- Holds a survey drone's main battery socket in the open under the round hub plate, so the pilot can pull the plug by hand.
- Datum: the plate's underside, on the craft's centreline; y runs rearward from the hub's centre.
- Socket body: 15 mm high, 31 mm wide, 26 mm long, lying across the craft. Its axis is 23 mm below the plate at y = 114.5.
- The socket has a collar 18 × 34 mm, 5 mm thick, on the end away from the plug. It is glued into the holder.
- The plate offers two M3 threads at y = 126, 24 mm each side of the centreline.
- Load: a firm hand pull along the socket, taken as 100 N.
- Outdoors, dry, with some vibration.
- 40 a year.

The pull must end in the holder and not in the socket's solder joints. So the socket slides into a 15.4 × 31.4 mm sleeve, 0.2 mm clear all round, until its collar meets the end face. The collar overlaps the wall by about 1.3 mm, roughly 120 mm² in all, so 100 N presses at under 1 MPa. Pushing the plug in drives the socket the other way, off the end face, and there the glue in the sleeve holds it.

The sleeve hangs 23 mm down on two 2 mm side walls, with an open cell above it. A 3 mm flange carries the screws 48 mm apart. The pull's moment is 100 × 23 = 2.3 N m, which puts about 48 N of tension on one screw. That screw sits 11 mm out from the sleeve's end, on an ear 11 mm wide and 3 mm thick, and bends it at up to 48 × 11 / 16.5 = 32 MPa.

A closed sleeve with a second cell over it would need several set-ups to mill, and 40 a year don't pay for a mould. Printed in PA12 powder it is one piece without supports. It lies with the flange flat and the sleeve level, so that the layers run along the ears. PA12 bears about 48 MPa that way; across the layers it is weaker and more brittle.

The part in build123d (millimetres):

```python
"""Socket holder. Hangs the battery's socket under the lower plate, with room for a hand round the plug."""

from build123d import *

THIN = 1.52
M3_CLEAR = 3.4
HUB_GAP = 27
LOWER_Z = -HUB_GAP / 2 - THIN
MAIN_PLUG = (15, 31, 26)
MAIN_Y = 114.5
MAIN_Z = -38
HOLDER_WALL, HOLDER_PLAY, HOLDER_EAR, HOLDER_HOLES = 2, 0.2, 3, [(-24, 126), (24, 126)]

(high, wide, length), drop = MAIN_PLUG, LOWER_Z - MAIN_Z
high, wide = high + 2 * HOLDER_PLAY, wide + 2 * HOLDER_PLAY
with BuildPart() as holder:
    with BuildSketch(Plane.YZ) as section:
        with Locations((MAIN_Y, 0)):
            Rectangle(wide + 2 * HOLDER_WALL, drop + high / 2 + HOLDER_WALL, align=(Align.CENTER, Align.MAX))
        fillet(section.vertices().group_by(Axis.Y)[0], 3 + HOLDER_WALL)
        with Locations((MAIN_Y, -drop)):
            RectangleRounded(wide, high, 3, mode=Mode.SUBTRACT)
        with Locations((MAIN_Y, -HOLDER_EAR)):
            RectangleRounded(wide, drop - high / 2 - HOLDER_WALL - HOLDER_EAR, 3, align=(Align.CENTER, Align.MAX), mode=Mode.SUBTRACT)
    extrude(amount=length / 2, both=True)
    with BuildSketch():
        with Locations((0, HOLDER_HOLES[1][1])):
            SlotCenterToCenter(2 * HOLDER_HOLES[1][0], 11)
        with Locations(*HOLDER_HOLES):
            Circle(M3_CLEAR / 2, mode=Mode.SUBTRACT)
    extrude(amount=-HOLDER_EAR)

result = holder.part
```
